Our saw's electrical cabinet hangs on the back of the cast frame. You design its back and sides; top, floor and doors are separate. x runs backward from the frame, y from the middle, z from the floor, in mm.

The doors cover y ±780 and z 810 to 2580, and close on 12 mm wide foam at x 423. Each side takes four hinges, at z 843, 1411, 1979 and 2547, with two M5 each at x 402, 20 above and below. These screw into a 5 mm thick steel strip, a separate part that is welded inside each side. The frame's flat rim runs from y 700 to 780 on both sides, up to z 2280.

Cables enter at y 0 through 84 mm grommets, at z 1295, 1390, 2030 and 2145. A cable chute meets the back with M6 at y ±50, z 1885. An earth lug must lie on the frame itself, at y 742, z 860. A 22 mm data socket goes in the side at y -780, x 192, z 1516.

Filled weight: about 350 kg, centred near x 230 with the doors open. Quantity: 30 a year.

Back and sides are one sheet, so the rear corners need no welds and stay tight. It is 2.5 mm DC01, laser-cut, folded four times, and powder-coated after top, floor and hinge strips are welded in.

The last two folds turn the front edges inward by 25 mm. These lips give the 12 mm foam its seat and stiffen the long free edges.

Six holes for M10 lie at y ±742, about the middle of the frame's rim. Each screw carries 350 x 9.81 / 6 = 572 N, which presses on the sheet with 572 / (10 x 2.5) = 23 MPa. The weight also tilts the cabinet backward. If the top pair alone held that, it would pull with 3434 N x 230 / 1430 = 552 N, so the screws are ample.

A 50 mm hole round the earth point lets the lug lie on bare iron, not on paint. The side also has a 26 mm port with two small holes beside it. Nothing uses them, and a rubber patch of 76 x 40 mm closes them from inside.

The data socket's hole is 22.5 mm. A 22 mm hole would be no larger than the socket's M22 thread, and the powder takes another 0.15 mm or so off it, so the socket would not go in. At 22.5 mm it has about 0.35 mm of play after coating.

CAD program (build123d, mm):

```python
"""Cabinet shell. Here the frame's back lies at x = 930, which is x 0 in the brief."""

import math
from build123d import *

X = Vector(1, 0, 0)
Y = Vector(0, 1, 0)
Z = Vector(0, 0, 1)
NEAR, FAR = SIDES = (-1, 1)  # the sides at -y and +y
DRILL_POINT = 0.3  # of the diameter, at 118 degrees
FRAME_L = 930
FRAME_HALF = 780
BACK_PAD = 70
LUG_T = 1.5
RACK_Y = 570
RACK_HALF = 660
RACK_T = 3
CABINET_X, CABINET_Z, CABINET_T, CABINET_LIP = (FRAME_L, 1353), (810, 2580), 2.5, 25
CABINET_HINGES_Z, LEAF_SCREW_X = [843 + 568 * k for k in range(4)], 1332
SIDE_PORT, SIDE_SOCKET = (1051, 1516), (1122, 1516)
ENCODER_WAY, MAINS_WAY = 1390, 2030
CABLE_WAYS_Z = (1295, ENCODER_WAY, MAINS_WAY, 2145)  # through the cabinet's back, between the plates: motors, encoders, mains and signals
CHUTE_Z = MAINS_WAY - 80  # low enough for the mains cable to bend into it from its gland
EARTH_Z = 868


class Metric:
    """Sizes of a metric screw and its nut."""

    def __init__(self, pitch, hole, head, key, flats, nut):
        self.pitch, self.hole, self.head, self.key, self.flats, self.nut = pitch, hole, head, key, flats, nut


METRIC = {3: Metric(0.5, 3.4, 5.5, 2.5, 5.5, 2.4), 4: Metric(0.7, 4.5, 7, 3, 7, 3.2), 5: Metric(0.8, 5.5, 8.5, 4, 8, 4.7),
          6: Metric(1, 6.6, 10, 5, 10, 5.2), 8: Metric(1.25, 9, 13, 6, 13, 6.8), 10: Metric(1.5, 11, 16, 8, 16, 8.4),
          12: Metric(1.75, 13.5, 18, 10, 18, 10.8), 16: Metric(2, 17.5, 24, 14, 24, 14.8),
          20: Metric(2.5, 22, 30, 17, 30, 18), 24: Metric(3, 26, 36, 19, 36, 21.5)}
HERE, ADD, CUT = Location(), Mode.ADD, Mode.SUBTRACT
STANDING, HANGING = (Align.CENTER, Align.CENTER, Align.MIN), (Align.CENTER, Align.CENTER, Align.MAX)


def at(point, way=Z, across=None):
    """The place at a point whose z runs along way and whose x runs along across."""
    way = Vector(way).normalized()
    across = (Y if abs(way.X) > 0.9 else X) if across is None else across
    return Location(Plane(Vector(point), x_dir=across - way * across.dot(way), z_dir=way))


def spot(place, point=(0, 0, 0)):
    """Where a point of a placed piece lies."""
    return (place * Pos(Vector(point))).position


def heading(place, way=Z):
    return spot(place, way) - spot(place)


def both(half, middle=0):
    return middle - half, middle + half


def size(span):
    return abs(span[1] - span[0])


def inset(span, by):
    return span[0] + by, span[1] - by


def corners(us, vs):
    return [(us[0], vs[0]), (us[1], vs[0]), (us[1], vs[1]), (us[0], vs[1])]


def boss(points, way, d, length, mode=ADD):
    """A cylinder from each point along way."""
    with Locations(*[at(p, way) for p in points]):
        Cylinder(d / 2, length, align=STANDING, mode=mode)


def drill(points, way, d, depth):
    boss(points, way, d, depth, CUT)


def revolved(profile):
    """Revolves corners given as (diameter, z) about the z axis."""
    profile = [p for p, before in zip(profile, [None, *profile]) if p != before]
    return Solid.revolve(Face(Wire.make_polygon([(d / 2, 0, z) for d, z in profile])), 360, Axis.Z)


def stepped(start, steps):
    """Corners of steps (diameter, up to z) and tapers (diameter, diameter, up to z)."""
    profile = []
    for *ds, end in steps:
        profile += [(ds[0], start), (ds[-1], end)]
        start = end
    return profile


def blind_thread(d, depth, pitch=None):
    """A tapped hole along z; the core hole goes three pitches deeper and ends in the drill's point."""
    pitch = pitch or METRIC[d].pitch
    core, floor = round(d - pitch, 1) if d <= 13 else round(4 * (d - pitch)) / 4, depth + 3 * pitch
    return revolved([(0, 0), *stepped(0, [(d, depth), (core, floor)]), (0, floor + DRILL_POINT * core)])


def bends(points, radius):
    """Start, middle and end of the bend at each corner of a polyline, each with the direction there."""
    points, found = [Vector(p) for p in points], []
    for a, b, c in zip(points, points[1:], points[2:]):
        u, v = (b - a).normalized(), (c - b).normalized()
        half = math.radians(u.get_angle(v)) / 2
        back, rise = radius * math.tan(half), radius / math.cos(half) - radius
        found.append([(b - u * back, u), (b + (v - u).normalized() * rise, (u + v).normalized()), (b + v * back, v)])
    return [[(points[0], (points[1] - points[0]).normalized())], *found, [(points[-1], (points[-1] - points[-2]).normalized())]]


def track(points, radius, shift=0, normal=Z):
    """Lines and arcs along a polyline with rounded corners, shifted sideways in the plane square to normal."""
    knots = [[p + normal.cross(way) * shift for p, way in bend] for bend in bends(points, radius)]
    edges = []
    for before, bend in zip(knots, knots[1:]):
        if (bend[0] - before[-1]).length > 1e-4:
            edges.append(Edge.make_line(before[-1], bend[0]))
        if len(bend) == 3:
            edges.append(Edge.make_three_point_arc(*bend))
    return edges


def folded(points, t, run, radius=None):
    """Sheet bent along a polyline (its middle line) and drawn out by the vector run; the inside radius is t unless given."""
    left, right = (track(points, (radius or t) + t / 2, shift, run.normalized()) for shift in both(t / 2))
    ends = [Edge.make_line(left[0] @ 0, right[0] @ 0), Edge.make_line(left[-1] @ 1, right[-1] @ 1)]
    add(Solid.extrude(Face(Wire([*left, *right, *ends])), run))


def xyz(point):
    return [round(value, 4) + 0.0 for value in point]


def thread(male, d, pitch, start, end):
    return {"male": male, "d": d, "pitch": pitch, "from": xyz(start), "to": xyz(end)}


def put(names, *moves, **more):
    """A step in the order of assembly; the moves lead from the place outward."""
    step = {"put": [names] if isinstance(names, str) else names, **more}
    if len(moves) == 1:
        return {**step, "from": xyz(moves[0].normalized()), "travel": round(moves[0].length, 1)}
    return {**step, "path": [xyz(move) for move in moves]} if moves else step


class Screws:
    """Like screws of one joint. Their heads bear at points, and their shanks run along way through grip mm of clearance.
    The pattern is repeated at each place in on. A piece gets its holes in the pattern's own frame, or seen from its place."""

    stock = {}

    def __init__(self, kind, d, length, points, way, grip, on=(HERE,), nuts=False):
        self.d, self.length, self.grip, self.metric = d, length, grip, METRIC[d]
        self.depth = length - grip + math.ceil(2 * self.metric.pitch)
        self.own = [at(p, -way) for p in points]
        self.placed = [[place * p for p in self.own] for place in on]
        self.screws = [self.take(f"{kind} M{d}x{length}", row) for row in self.placed]
        self.nuts = [self.take(f"Nut M{d}", [p * at(-Z * grip, -Z) for p in row]) if nuts else [] for row in self.placed]

    def take(self, name, places):
        taken = self.stock.setdefault(name, [])
        taken += places
        return [f"{name}-{k + 1}" for k in range(len(taken) - len(places), len(taken))]

    def seen_from(self, place):
        return self.own if place is None else [place.inverse() * p for row in self.placed for p in row]

    def cut(self, place, d, start, end):
        with Locations(*[p * Pos(0, 0, -start) for p in self.seen_from(place)]):
            Cylinder(d / 2, end - start, align=HANGING, mode=CUT)

    def clear(self, place=None, sunk=0):
        self.cut(place, self.metric.hole, 0, self.grip)
        if sunk:
            self.cut(place, self.metric.head + (1 if self.d < 8 else 2), -sunk, 0)

    def tap(self, place=None, through=0):
        self.cut(place, self.d, self.grip, self.grip + (through or self.depth))

    def blind_threads(self, place=None):
        hole = at(-Z * self.grip, -Z) * blind_thread(self.d, self.depth)
        return [p * hole for p in self.seen_from(place)]

    def tap_blind(self, place=None):
        add(self.blind_threads(place), mode=CUT)

    def threads(self, place=None, rows=1):
        """The tapped holes of a bought part."""
        places = self.seen_from(place)[:rows * len(self.own)]
        return [thread(False, self.d, self.metric.pitch, spot(p, -Z * self.grip), spot(p, -Z * (self.length + 1))) for p in places]

    def names(self, *rows):
        return [name for k in rows or range(len(self.placed)) for name in self.screws[k] + self.nuts[k]]

    def steps(self, *rows, singly=False, further=0):
        """Their steps in the order of assembly; singly where they stand round something, further where they lie deep."""
        found = []
        for k in rows or range(len(self.placed)):
            out = heading(self.placed[k][0])
            found += [put(names, out * (self.length + 2 + further - min(self.grip, 0))) for names in (self.screws[k] if singly else [self.screws[k]])]
            if self.nuts[k]:
                found.append(put(self.nuts[k], -out * (self.length - self.grip + 2)))
        return found


TURNED_OVER = {NEAR: HERE, FAR: Rot(180, 0, 0)}  # a near hinge serves the far side upside down
CABINET_HINGES = [Pos(0, 0, z) * TURNED_OVER[side] for side in SIDES for z in CABINET_HINGES_Z]
RACK_HOLES = corners(both(50), both(RACK_HALF - 25))
CABINET_SCREWS = Screws("Screw", 10, 25, [(FRAME_L + CABINET_T, y, z) for y in both(742) for z in (980, 1610, 2240)], -X, CABINET_T)
FRAME_EARTH = Screws("Button screw", 8, 16, [(FRAME_L + LUG_T, FRAME_HALF - 38, EARTH_Z - 8)], -X, LUG_T)
CHUTE_FOOT_SCREWS, CHUTE_SCREWS = (Screws("Screw", 6, length, [(x, u, CHUTE_Z + RACK_Y - v) for u, v in RACK_HOLES if v > 0], -X, grip)
                                   for length, x, grip in ((16, BACK_PAD + RACK_T, RACK_T), (10, FRAME_L + CABINET_T, CABINET_T)))
CABINET_LEAF_SCREWS = Screws("Button screw", 5, 10, [(LEAF_SCREW_X, -FRAME_HALF - 2, z) for z in both(20)], Y, 2 + CABINET_T, CABINET_HINGES)

back, front = inset(CABINET_X, CABINET_T / 2)
wall, lip = FRAME_HALF - CABINET_T / 2, FRAME_HALF - CABINET_LIP
plan = [(front, -lip), (front, -wall), (back, -wall), (back, wall), (front, wall), (front, lip)]
with BuildPart() as shell:
    folded([(*p, CABINET_Z[0]) for p in plan], CABINET_T, Z * size(CABINET_Z))
    drill([(FRAME_L, 0, z) for z in CABLE_WAYS_Z], X, 84, CABINET_T)
    x, z = SIDE_PORT
    drill([(x, -FRAME_HALF, z)], Y, 26, CABINET_T)
    drill([(u, -FRAME_HALF, z) for u in both(28, x)], Y, 6, CABINET_T)
    drill([(SIDE_SOCKET[0], -FRAME_HALF, SIDE_SOCKET[1])], Y, 22.5, CABINET_T)  # passes the socket's M22 thread when powder-coated
    drill([spot(FRAME_EARTH.own[0], -Z * LUG_T)], X, 50, CABINET_T)  # the earth lug lies on the frame itself
    CABINET_SCREWS.clear()
    CABINET_LEAF_SCREWS.clear(HERE)
    CHUTE_SCREWS.clear()

result = shell.part
```
